- Covers the display opening of a hand-held welding control, from outside. Three lit digits are read through it.
- Datum: middle of the opening, on the panel's flat outer face.
- Opening: 54 wide, 24 high.
- Four standoffs are pressed into the panel round it, 70 x 32 apart, in holes of 4.2. Their ends are flush, and should be hidden and sealed too.
- Free room on the panel: 45 to each side, 28 up to the lid screws, 30 down to the scale of a knob.
- Dust, gloves and stray spatter; nothing presses on it but fingers.
- 60 a year.

At 79 x 42 the window covers more than the opening. It reaches 2.4 mm past the standoff holes at the sides and 2.9 mm above and below, so one piece closes five holes. It stays within the free room on every side.

It is cut by laser from 2 mm acrylic sheet, which leaves a clean edge and needs no tool. A dark tint lets the lit digits show and hides the board. The overlap, 12.5 mm at the sides and 9 mm above and below, gives adhesive a wide frame, so there are no screws and no holes to crack from. Corners of 1.5 mm radius keep gloves from catching. Spatter will mark acrylic in time, and then this cheap flat piece is replaced.

The part in OpenSCAD (millimetres):

```openscad
// Window.

$fn = 96;

WINDOW_W = 79;
WINDOW_H = 42;
WINDOW_T = 2;
CORNER_R = 1.5;

linear_extrude(WINDOW_T)
    offset(r = CORNER_R)
        square([WINDOW_W - 2 * CORNER_R, WINDOW_H - 2 * CORNER_R], center = true);
```
